Top of a hand cherry pitter: it feeds 20 to 28 mm cherries singly to a seat under a plunger, strips the stoned fruit off the punch and sends it out in front.

Datum P lies on the plunger's axis, which leans 27.5° forward; s runs up the axis.

- Container rim: 22 mm below P, from 37 mm ahead to 99 behind, 103 wide, wall 1.2 for 9 mm down, with a 0.6 mm lead-in at its inner edge. Front notch 71 wide, 45.5 deep, sides 3°, lower corners of 15 mm radius. Dimples 5 mm below the rim, 26.5 ahead and 88.5 behind.
- Plunger: bore 35.4 x 29.4 mm, mouth at s 73, two side ledges to be caught at s 96. Its stop face travels from s 173 to 111.
- Spring: 11.7 mm across, seated at s 8.
- Punch: 8.5 mm across four ribs, points from s 6.5 to −55.5.
- Membrane: 21 x 8 mm block, seat face at s −47.5, 16.5 mm bead below, inserted sideways.

Palm load 200 N. Yearly: 60,000. Tools have side slides, no lifters.

One ABS injection moulding avoids a joint at the column's foot. The tool opens along the plunger's axis, and side slides form throat, spout and flanks. These alone would not free the part: the back of the lip hangs 5 to 8 mm below the hopper's floor, and would hook the leaning core by 2.5 to 4 mm. So one more slide, under the hopper, forms the inside of the lip's back from corner to corner, and draws 10 mm straight down toward the container before the tool opens. The lip's inner face has 0.7° of draft that way. The slide sits in the core and has its own cylinder, as an angle pin would draw it only while the tool opens.

The column is 35 x 29 mm outside, for 0.2 mm of play, and ends at s 111 as the lower stop. Each side has a snap tongue, 33 mm from root to a hook 1.3 mm proud at s 96. Snapping the plunger on strains it about 0.3%; a pinch near its root, which frees the plunger, strains it about 1%. Two staves steady the spring. The 2 mm floor has a cross-shaped hole, 1.5 mm clear of the punch, and drains.

Under that floor a round roof at s 6 strips the fruit. A ridge 12 mm ahead of the axis and 11.5 mm above the seat holds the next cherry. The lean carries a stripped 28 mm cherry at most 2.3 mm past it, which is little. The throat, about 30 mm wide and 34 high, admits one cherry at a time.

A tapered lip with four detents enters the container's rim, and an apron fills the notch with 0.25 mm of play.

CAD program (CadQuery, mm):

```python
"""Top body. Deck, hopper and column in one moulding, in the punch's frame. It leads the fruit over the seat to the spout."""

import cadquery as cq
from math import radians, sqrt, tan

WALL = 2
PLAY = 0.25  # a side, between mouldings
DRAFT = 0.6  # degrees, in polished tools
SHUT_OFF = 3  # degrees, on the edges of notches, where cavity and core shut on each other
SLOPE = tan(radians(DRAFT))
BASE_PLAN = (-65, 63, 46.5, -48, 330, 300, 700, 8.5)
RIM_PLAN = (-68.5, 67.5, 51.5, -48, 330, 300, 820, 12)
HOPPER_FOOT_PLAN = (-5, 67, 51, -48, 170, 300, 820, 12)
HOPPER_TOP_PLAN = (-13.5, 92.5, 57, 26, 220, 270, 330, 16)
COLUMN_PLAN = (-17.5, 17.5, 14.5, 0, 50, 50, 120, 7)
ROOM_PLAN = (*RIM_PLAN[:3], -57, *RIM_PLAN[4:])  # under the deck, with draft along the column
BASE_Z = 1
STEP_Z = 84
RIM_Z = 93
BELLY = 0.65  # share of the flare that the walls have reached at half height
NOTCH_W, NOTCH_Z, NOTCH_R = 71, 47.5, 15
RIM_WALL = 1.2
PIP_X, PIP_Z, PIP_R, PIP_BITE = (-58, 57), 88, 3, 0.3
DECK_LINE = [(-72, 112.5), (-40, 114.5), (-6, 116)]  # x, z along the middle
HOPPER_LINE = [DECK_LINE[-1], (22, 121.5), (50, 123.5), (96, 123)]
CROWN_R, EDGE_R, HOPPER_Z = 900, 0.6, 126
DECK_LEVELS = [(RIM_Z, 0), (105, 1.2), (118, 5)]  # height, inset
LIP_LEVELS = [(STEP_Z + PLAY, 2.3), (86.5, RIM_WALL + 1.5 * PLAY), (RIM_Z, RIM_WALL + PLAY)]  # its tapered end finds the rim from 1.7 aside
ROOM_LEVELS = [(NOTCH_Z, RIM_PLAN, 2.5), (STEP_Z, RIM_PLAN, 3.3), (101, ROOM_PLAN, 3.5), (117, ROOM_PLAN, 6.3)]  # upright at the back, where a slide draws straight down
BASIN_LEVELS = [(75, (10.5, 62, 49, *HOPPER_FOOT_PLAN[3:])), (RIM_Z, (0.5, 66, *HOPPER_FOOT_PLAN[2:])),
                (HOPPER_Z, (-17.5, *HOPPER_TOP_PLAN[1:]))]  # the hopper's front wall leans with the column
SHELF, SHELF_BACK, SHELF_IN = (8, 0, 96), 4, 3  # the floor falls backward and inward, so that the fruit joins the queue from behind
TROUGH = [(-12, 79, 12), (70, 92, 42)]  # x, height of the floor, radius: one cherry wide at the throat
LEAN = 27.5
PUNCH = cq.Vector(-31.5, 0, 115)
CHUTE_R, CHUTE_WALL, CHUTE_TOP, SPOUT_X = 14.2, 1.6, 25, -100
SEAT_Z, SEAT_R, RIDGE_X, RIDGE_H, INLET_X = -47.5, 14.7, -12, 11.5, 26
THROAT_X, THROAT_H = 16.5, 34  # passes the largest cherry, but not one of the smallest over another
RAMP_LINE = [(SPOUT_X, -40.2), (-26, -39.4), (RIDGE_X, SEAT_Z + RIDGE_H), (THROAT_X, SEAT_Z + RIDGE_H + 1)]
CHUTE = [(x, z, CHUTE_R + (RIDGE_X - x) * SLOPE) for x, z in RAMP_LINE]
SEAT = [(x, -x * SLOPE, SEAT_R + x * SLOPE) for x in (RIDGE_X, INLET_X)]
STRIPPER_Z, VAULT_X = 6, 1.7  # a cherry is stripped on the spout's side of the ridge
SPOUT_R, SPOUT_CENTRE, WINDOW_Z = 43.5, (-48, 43.5), 111.5
CEILING = (RIM_PLAN[0], 0, WINDOW_Z)
GUARD_PLAN = [(-23.5, 0), (-11.5, -15.5), (15, -15.5), (15, 15.5), (-11.5, 15.5)]  # the seat bulges through its flat prow
GUARD_EDGE, GUARD_R = [(-27, 62), (-11, 57.5), (8.5, 66.5)], 2.5
GUARD_WALL = 1.5  # open at the back
SIDE = COLUMN_PLAN[2]
COLUMN_TOP, COLUMN_WALL, LEAD_IN = 111, 1.7, 0.5  # the wall at its top
FLOOR_Z, DRAIN, DRAIN_D = STRIPPER_Z + WALL, (-10.5, 8.5), 4
STAVE_TOP, STAVE_WALL, STAVE_GAP = 110, 1, 7  # the wall at their top, the gap at their foot
BORE_LEVELS = [(z, COLUMN_WALL + (COLUMN_TOP - z) * SLOPE) for z in (-WALL, COLUMN_TOP + 1)]
PASS_L, PASS_W = 11.5, 4  # the cross in the floor stays 1.5 off the punch
TONGUE_Z, TONGUE_W, SLIT, SLIT_R = 63, 10.5, 1, 0.4
TONGUE_TOP, HOOK_Z, HOOK_W, HOOK_H = 101.5, 96, 16, 1.3  # long, so that a pinch at the roots frees the plunger for washing
HOOK_LEVELS = [(HOOK_Z, -HOOK_H), (HOOK_Z + 1.5, -HOOK_H), (TONGUE_TOP, PLAY)]  # square catch, gentle lead-in
BLADE_Z, GUSSET_Z, GUSSET_W = 77, 78, 6
SLEEVE_Z = 73
SPRING_D = 11.7
MEMBRANE_W = 21
MEMBRANE_H = 8
MEMBRANE_ENDS = (-13, 17)
MEMBRANE_R = 8
FLANGE_T = 3
PIT_HOLE_D = 16.5


def on_axis(body, z=0):
    """A body from the punch's frame, raised along the punch and set in the container."""
    return body.translate((0, 0, z)).rotate((0, 0, 0), (0, 1, 0), -LEAN).translate(PUNCH)


def above(origin, back=0, inward=0, grow=0):
    """All above a plane that is tilted about y, then about x."""
    size = 4 * HOPPER_Z
    return (
        cq.Workplane(origin=(0, 0, -grow))
        .box(size, size, size, centered=(True, True, False))
        .rotate((0, 0, 0), (0, 1, 0), back)
        .rotate((0, 0, 0), (1, 0, 0), inward)
        .translate(origin)
    )


def flared(outline, height):
    """An outline drawn upward, with draft outward."""
    wide = outline.offset2D(height * SLOPE, "intersection")[0]
    return cq.Workplane(obj=cq.Solid.makeLoft([outline, wide.moved(cq.Location((0, 0, height)))]))


def keystone(width, foot, top):
    """The corners of a shape that narrows downward by the shut-off."""
    half = width / 2
    low = half - (top - foot) * tan(radians(SHUT_OFF))
    return [(-half, top), (-low, foot), (low, foot), (half, top)]


def barrel(plan, inset=0):
    """An outline of four bowed sides with round corners."""
    front, back, half, widest, front_r, back_r, side_r, corner_r = plan
    sides = [(front, 0, 0, front_r), (back, 0, 180, back_r), (widest, -half, 90, side_r), (widest, half, -90, side_r)]
    outline = cq.Sketch().circle(side_r)
    for x, y, inward, radius in sides:
        centre = cq.Location((x, y, 0), (0, 0, 1), inward) * cq.Location((radius, 0, 0))
        outline = outline.push([centre]).circle(radius - inset, mode="i")
    return outline.reset().vertices().fillet(corner_r - inset).reset().wires().val()


def between(plan, other, share):
    return [a + (b - a) * share for a, b in zip(plan, other)]


def stack(levels, ruled=True):
    """A loft through (height, plan, inset) levels."""
    outlines = [barrel(plan, inset).moved(cq.Location((0, 0, z))) for z, plan, inset in levels]
    return cq.Workplane(obj=cq.Solid.makeLoft(outlines, ruled))


def tapered(plan, levels, ruled=True):
    """A loft of one plan through (height, inset) levels."""
    return stack([(z, plan, inset) for z, inset in levels], ruled)


def tub(inset=0):
    """The container's bellied outside, or what lies inset within it."""
    levels = [(BASE_Z, BASE_PLAN), ((BASE_Z + RIM_Z) / 2, between(BASE_PLAN, RIM_PLAN, BELLY)), (RIM_Z, RIM_PLAN)]
    return stack([(z, plan, inset) for z, plan in levels], ruled=False)


def notch(inset=0):
    """The container's notch, which the apron fills."""
    return (
        cq.Workplane("YZ", origin=(RIM_PLAN[0] - 1, 0, 0))
        .polyline(keystone(NOTCH_W - 2 * inset, NOTCH_Z + inset, RIM_Z))
        .close()
        .extrude(6 * WALL)
        .edges("|X")
        .edges("<Z")
        .fillet(NOTCH_R - inset)
    )


def pips():
    """The detents on the top's lip, and their dimples in the container's rim."""
    rim = tub(RIM_WALL - PIP_BITE).val()
    reach = 2 * RIM_PLAN[2]
    centres = []
    for x in PIP_X:
        across = cq.Edge.makeLine(cq.Vector(x, -reach, PIP_Z), cq.Vector(x, reach, PIP_Z))
        for crest in across.intersect(rim).Vertices():
            wall = min(rim.Faces(), key=crest.distance)
            normal = wall.normalAt(crest.Center()).normalized()
            centres.append(crest.Center() - normal * PIP_R)
    return cq.Workplane().pushPoints(centres).sphere(PIP_R)


def below_top(depth=0):
    """All that lies deeper than depth under the crowned top of deck and hopper."""
    axis_z = PUNCH.z - CROWN_R
    deck, hopper = [[(x, z - depth) for x, z in line] for line in (DECK_LINE, HOPPER_LINE)]
    return (
        cq.Workplane("XZ")
        .moveTo(-140, 0)
        .lineTo(-140, RIM_Z)
        .lineTo(*deck[0])
        .spline(deck)
        .spline(hopper)
        .lineTo(HOPPER_LINE[-1][0], 0)
        .close()
        .revolve(10, (0, axis_z, 0), (1, axis_z, 0))
        .rotate((0, 0, axis_z), (1, 0, axis_z), -5)
    )


def channel(stations, top, grow=0):
    """A round-bottomed way along x through (x, height of the floor, radius) stations, or the outside of its wall."""
    outlines = []
    for n, (x, floor, radius) in enumerate(stations):
        half, middle = radius + grow, floor + radius
        wide = half + 2 * (top - middle) * SLOPE
        outlines.append(
            cq.Workplane("YZ", origin=(x if n else x - grow, 0, 0))
            .moveTo(-half, middle)
            .threePointArc((0, floor - grow), (half, middle))
            .lineTo(wide, top)
            .lineTo(-wide, top)
            .close()
            .val()
        )
    return cq.Workplane(obj=cq.Solid.makeLoft(outlines, True))


def basin(grow=0):
    """The hopper's room: a shelf on each side, and between them the trough that lines the cherries up."""
    right, left = [above(SHELF, SHELF_BACK, side * SHELF_IN, grow) for side in (-1, 1)]
    return (
        right.intersect(left)
        .union(channel(TROUGH, HOPPER_Z + CHUTE_TOP, grow))
        .intersect(stack([(z, plan, WALL - grow) for z, plan in BASIN_LEVELS]))
    )


def vault(grow=0):
    """The roof over the seat: it strips the fruit off the punch, and is open toward the spout."""
    radius = CHUTE_R + grow
    return (
        cq.Workplane("XZ")
        .moveTo(0, -radius)
        .threePointArc((radius * sqrt(0.5), -radius * sqrt(0.5)), (radius, 0))
        .lineTo(SPOUT_X / 2, 0)
        .lineTo(SPOUT_X / 2, SPOUT_X / 2 * SLOPE - radius)
        .close()
        .revolve(360, (0, 0, 0), (1, 0, 0))
        .translate((VAULT_X, 0, STRIPPER_Z - CHUTE_R))
    )


def drawer():
    """The membrane's block, and the pocket across the seat that it slides into from the far side."""
    near, far = MEMBRANE_ENDS
    return (
        cq.Workplane("XZ", origin=(0, far, 0))
        .center(0, MEMBRANE_H / 2 - FLANGE_T)
        .rect(MEMBRANE_W, MEMBRANE_H)
        .extrude(far - near, taper=DRAFT)
        .faces("<Y")
        .edges("<X")
        .fillet(MEMBRANE_R)
    )


def drawer_case():
    """The walls and floor round the membrane's pocket."""
    plan = (
        cq.Sketch()
        .rect(MEMBRANE_W + 2 * CHUTE_WALL, 2 * (CHUTE_WALL - MEMBRANE_ENDS[0]))
        .vertices("<X and <Y")
        .fillet(MEMBRANE_R + CHUTE_WALL)
        .reset()
    )
    return flared(plan.wires().val(), 2 * MEMBRANE_H).translate((0, 0, -FLANGE_T - WALL))


def pit_hole(depth):
    """The hole under the membrane, and the bead that clicks into it."""
    return cq.Workplane(origin=(0, 0, -FLANGE_T / 2)).circle(PIT_HOLE_D / 2).extrude(-FLANGE_T / 2 - depth)


def chute_side():
    """The chute seen from the side: the spout's round end, and all behind the front wall."""
    front = [(RIM_PLAN[0] + inset - WALL / 2, z) for z, _, inset in ROOM_LEVELS]
    spout = cq.Workplane("XZ").center(*SPOUT_CENTRE).circle(SPOUT_R).extrude(2 * CHUTE_R, both=True)
    return (
        cq.Workplane("XZ")
        .polyline([(INLET_X, NOTCH_Z), (INLET_X, HOPPER_Z), *front[::-1]])
        .close()
        .extrude(2 * CHUTE_R, both=True)
        .union(spout)
    )


def pit_guard():
    """The skirt under the seat, which shields the membrane and leads pits and juice down."""
    low = GUARD_EDGE[1][1] - 1
    plan = cq.Sketch().polygon([*GUARD_PLAN, GUARD_PLAN[0]]).vertices().fillet(GUARD_R).reset().wires().val()
    inside = cq.Workplane(obj=plan.offset2D(-GUARD_WALL)[0]).toPending().extrude(RIM_Z - low, taper=DRAFT)
    side = (
        cq.Workplane("XZ")
        .polyline([*GUARD_EDGE, (GUARD_EDGE[-1][0], RIM_Z), (GUARD_EDGE[0][0], RIM_Z)])
        .close()
        .extrude(2 * CHUTE_R, both=True)
    )
    return flared(plan, RIM_Z - low).cut(inside).translate((0, 0, low)).intersect(side)


def tongue(grow=0):
    """The snap tongue in each side of the column: it widens toward its hook."""
    neck, blade = TONGUE_W / 2 + grow, HOOK_W / 2 + grow
    edge = [(neck, TONGUE_Z), (neck, SLEEVE_Z + SLIT - grow / 2), (blade, BLADE_Z - grow / 2), (blade, TONGUE_TOP + grow)]
    body = (
        cq.Workplane("XZ", origin=(0, SIDE, 0))
        .polyline([*edge, *[(-x, z) for x, z in edge[::-1]]])
        .close()
        .extrude(WALL + SLIT, both=True)
    )
    return body.union(body.translate((0, -2 * SIDE, 0)))


def slits():
    """The gap round each tongue, with round ends at its root."""
    return tongue(SLIT).cut(tongue()).edges("|Y").edges("<Z").fillet(SLIT_R)


def column():
    """The column's outside, which guides the sleeve."""
    wedge = (
        cq.Workplane("XZ")
        .polyline(keystone(GUSSET_W, GUSSET_Z, HOOK_Z))
        .close()
        .extrude(2 * SIDE, both=True)
    )
    gussets = tapered(COLUMN_PLAN, [(GUSSET_Z, PLAY / 5), HOOK_LEVELS[0]]).intersect(wedge)
    body = tapered(COLUMN_PLAN, [(-SIDE, 0), (COLUMN_TOP - 2 * LEAD_IN, 0), (COLUMN_TOP, LEAD_IN)])
    # Hooks that stop the sleeve's return, each on a gusset that keeps it from curling out of the catch
    hooks = tapered(COLUMN_PLAN, HOOK_LEVELS).intersect(tongue(SLIT / 2))
    return body.union(hooks).union(gussets).cut(slits())


def column_bore():
    """A well that rinses through from top to floor."""
    seat_r, height = SPRING_D / 2 + PLAY, STAVE_TOP - FLOOR_Z
    room = tapered(COLUMN_PLAN, BORE_LEVELS).cut(vault(CHUTE_WALL))
    # Two staves keep the slender spring straight, and leave it open on both sides
    staves = (
        cq.Workplane()
        .circle(seat_r + (height + STAVE_TOP) * SLOPE + STAVE_WALL)
        .extrude(STAVE_TOP, taper=DRAFT)
    )
    seat = cq.Sketch().circle(seat_r).rect(STAVE_GAP, 2 * (SIDE - 2 * WALL)).clean()
    room = room.cut(staves).union(flared(seat.wires().val(), height).translate((0, 0, FLOOR_Z)))
    # A cross for the punch, and a drain in each low corner
    floor = cq.Workplane(origin=(0, 0, -WALL))
    slot = floor.rect(PASS_L, PASS_W).extrude(FLOOR_Z + 2 * WALL).edges("|Z").fillet(PASS_W / 4)
    drains = (
        cq.Workplane(origin=(0, 0, -WALL))
        .pushPoints([DRAIN, (DRAIN[0], -DRAIN[1])])
        .circle(DRAIN_D / 2)
        .extrude(FLOOR_Z + 2 * WALL)
    )
    return room.union(slot).union(slot.rotate((0, 0, 0), (0, 0, 1), 90)).union(drains)


# Deck, hopper, lip and apron, hollow from below
top = (
    tapered(RIM_PLAN, DECK_LEVELS, ruled=False)
    .union(stack([(RIM_Z, HOPPER_FOOT_PLAN, 0), (HOPPER_Z, HOPPER_TOP_PLAN, 0)]))
    .intersect(below_top())
)
top = (
    top.faces("%REVOLUTION")
    .edges()
    .filter(lambda edge: abs(edge.Center().x - HOPPER_LINE[0][0]) > 0.01)  # all but the crease between deck and hopper
    .fillet(EDGE_R)
)
for outside in (tapered(RIM_PLAN, LIP_LEVELS), tub().intersect(notch(PLAY)), pips(), on_axis(column())):
    top = top.union(outside)
basin_case = basin(WALL)
top = top.cut(stack(ROOM_LEVELS).intersect(below_top(WALL)).cut(basin_case))

# The cherries' way: hopper, throat, seat, vault, ramp and spout
ramp = on_axis(channel(CHUTE, CHUTE_TOP, CHUTE_WALL)).intersect(chute_side())
seat = on_axis(channel(SEAT, CHUTE_TOP - SEAT_Z, CHUTE_WALL), SEAT_Z)
keel = basin_case.cut(above((0, 0, STEP_Z + 1)))
for outside in (
    keel,
    ramp.intersect(below_top(WALL / 2)),
    seat.intersect(below_top(WALL / 2)),
    on_axis(drawer_case(), SEAT_Z),
    pit_guard(),
):
    top = top.union(outside)
passage = on_axis(channel(CHUTE, CHUTE_TOP)).cut(above(CEILING, -2 * DRAFT))
for room in (basin(), passage, on_axis(vault()), on_axis(column_bore())):
    top = top.cut(room)
for room in (channel(SEAT, THROAT_H), drawer(), pit_hole(2 * WALL)):
    top = top.cut(on_axis(room, SEAT_Z))

result = top.translate(PUNCH * -1).rotate((0, 0, 0), (0, 1, 0), LEAN)
```
